The aerial of a 2.4 GHz toy remote is a loose wire, 0.9 mm thick, at the top edge of the case. It needs a cover that looks like a stub aerial. Datum: the plane where the cap stops against the case, on the cap's axis, z outward, x along the edge, mm.

- Window, half in each of two case shells: 27.6 x 8.0, corner radius 2.2. The case's outer edge is at z = 3.9.
- Beside the window, inside the case, each shell has ribs from |x| = 13.95 to 15.15. They have slots 1.4 wide, centred at z = -0.6 and 8.0 high with the shells closed.
- The wire comes in from below and runs across at z = 5.5, from x = -3 to 5.5.
- The cap may stand up to 12 above the datum.
- It must let radio waves through, and must not come out when a child tugs it.
- Yearly need: 100,000.

Metal would screen the wire, so the cap is ABS, moulded as a hollow shell with walls of about 1.2 mm. It is open below, and the wire simply lies inside.

The body is 27.2 x 7.6 mm at its foot, with 0.2 mm a side in the window. It tapers to 16.6 x 5.2 mm at z = 9.5, so 5.6 mm of it shows. The hollow reaches to 8.3, well above the wire.

The hold comes from a flange 1.2 mm thick and 30.4 mm long, 1.6 mm beyond the body at each end. It drops into the slots of one shell's ribs, and the other shell closes over it. The cap then can't move in or out by more than the 0.2 mm of play, and needs no screw or glue.

The taper and the open foot let it off a plain core. The mould parts at the flange, inside the case.

The part in CadQuery (millimetres):

```python
"""Aerial cap. Standing on its flange along +z."""

import cadquery as cq

AERIAL_W, AERIAL_H, AERIAL_TOP, AERIAL_TOP_W, AERIAL_KNEE, AERIAL_STOP = 27.2, 7.6, 41, 16.6, 37, 31.5
CAP_WALL = 1.2
FLANGE_T = 1.2
FLANGE_OUT = 1.6


def aerial_body(wall, start):
    """The aerial cap as a solid from z = start, or what lies that far under its skin."""
    knee, top = AERIAL_KNEE - AERIAL_STOP, AERIAL_TOP - AERIAL_STOP
    rows = [(start, AERIAL_W, AERIAL_H, 2), (knee - wall / 2, AERIAL_W - 0.3, AERIAL_H - 0.3, 2),
            (top - 1 - wall * 0.8, AERIAL_TOP_W + 3, AERIAL_H - 0.8, 2), (top - wall, AERIAL_TOP_W, AERIAL_H - 2.4, 1.8)]
    sections = [
        cq.Sketch()
        .rect(w - 2 * wall, h - 2 * wall)
        .vertices()
        .fillet(r - wall)
        .moved(cq.Location(cq.Vector(0, 0, z)))
        for z, w, h, r in rows
    ]
    return cq.Workplane("XY").placeSketch(*sections).loft(ruled=True)


flange = (
    cq.Workplane("XY")
    .rect(AERIAL_W + 2 * FLANGE_OUT, AERIAL_H)
    .extrude(-FLANGE_T)
    .edges("|Z")
    .fillet(1)
)

result = aerial_body(0, 0).union(flange).cut(aerial_body(CAP_WALL, -FLANGE_T))
```
